The first joint of a robot arm is driven from the side, because its cables climb through the middle. This gear takes the drive to the joint's hollow reducer.

- It meshes with a pinion of module 2, 19 teeth and 20° pressure angle, 85 mm from the joint's axis.
- It sits on the reducer's input shaft: 78 mm outside, 50 mm bore, six M5 threads 12 mm deep on a 64 mm circle. The shaft's end stands 4 mm proud of the reducer's case.
- From that end, the pinion's teeth reach from 2.5 mm below to 11.5 mm above. The chamber's ceiling is 15 mm above, and its wall 146 mm across.
- A fixed 40 mm tube passes through the middle.
- Peak torque 28 N m; top speed 1,200 rpm, reversing all day, in grease.
- 100 a year.

An 85 mm centre distance at module 2 makes 85 teeth in all, so this gear has 66. It is 136 mm over its tips, which leaves 5 mm to the chamber's wall.

The peak tooth force is 28 / 0.066 = 424 N. Over a 12 mm face that bends the tooth's root at only about 42 MPa. Wear from constant reversing is the harder duty, so I choose 16MnCr5, hobbed and then case hardened to 58 HRC.

A recess of 78 mm, 2 mm deep, centres the gear on the shaft. It is ground after hardening, because hardening distorts it and the mesh depends on it. The gear's underside then runs 2 mm above the reducer's case. In a plain square corner even a wheel dressed to 0.3 mm leaves that radius behind, which can hold the gear up to 0.3 mm off the shaft's end. So a round groove of 0.5 mm radius, centred on the corner, is turned there before hardening. It cuts into wall and floor alike, so a wheel whose edge is dressed to a radius of 0.3 mm or less grinds both clean, and 1.5 mm of the wall's height is left to centre the gear.

Six M5 screws hold it. Their heads sink into 10 mm counterbores, 5 mm deep, so nothing stands above the gear, which ends 5 mm below the ceiling. The 50 mm bore matches the shaft's and clears the tube by 5 mm all round.

The part in CadQuery (millimetres):

```python
"""Centre gear. Z = 0 is its underside, 2 mm below the end of the reducer's shaft."""

import math
import cadquery as cq


def polar(radius, angle):
    return radius * math.cos(math.radians(angle)), radius * math.sin(math.radians(angle))


CLEAR = 5.5
INLET, BORE = 78, 50
MODULE = 2
CENTRE_TEETH = 66
GEAR_FACE = 12
GEAR_CIRCLE = 64


def half_tooth(module, teeth, backlash):
    """Points (radius, angle from the tooth's middle) up an involute flank of 20 degrees."""
    pitch = module * teeth / 2
    base, root = pitch * math.cos(math.radians(20)), pitch - 1.25 * module
    involute = lambda r: math.tan(a := math.acos(min(base / r, 1))) - a
    half = (math.pi * module - backlash) / 4 / pitch + involute(pitch)
    radii = [root + 0.35 * module, pitch - 0.45 * module, pitch, pitch + 0.5 * module, pitch + module]
    flank = [(r, math.degrees(half - involute(r))) for r in radii]
    return [(root, flank[0][1] + math.degrees(0.25 * module / root)), *flank]


def gear_outline(teeth):
    flank = half_tooth(MODULE, teeth, 0.2)
    side = [(r, -a) for r, a in flank] + flank[::-1]
    return [polar(r, a + 360 * k / teeth) for k in range(teeth) for r, a in side]


CENTRE_GEAR_SEAT = 2  # the recess that centres it on the reducer's input
CENTRE_GEAR_RELIEF = 0.5  # radius of the groove in the recess's corner, turned before hardening: it clears the grinding wheel's edge


def make_centre_gear():
    seat = cq.Workplane("XY").circle(INLET / 2).extrude(CENTRE_GEAR_SEAT)
    relief = (
        cq.Workplane("XZ")
        .moveTo(INLET / 2, CENTRE_GEAR_SEAT)
        .circle(CENTRE_GEAR_RELIEF)
        .revolve(360, (0, 0, 0), (0, 1, 0))
    )
    return (
        cq.Workplane("XY")
        .polyline(gear_outline(CENTRE_TEETH))
        .close()
        .extrude(GEAR_FACE)
        .faces(">Z")
        .workplane(origin=(0, 0, 0))
        .hole(BORE)
        .cut(seat)
        .cut(relief)
        .polarArray(GEAR_CIRCLE / 2, 0, 360, 6)
        .cboreHole(CLEAR, 10, 5)
    )


result = make_centre_gear()
```
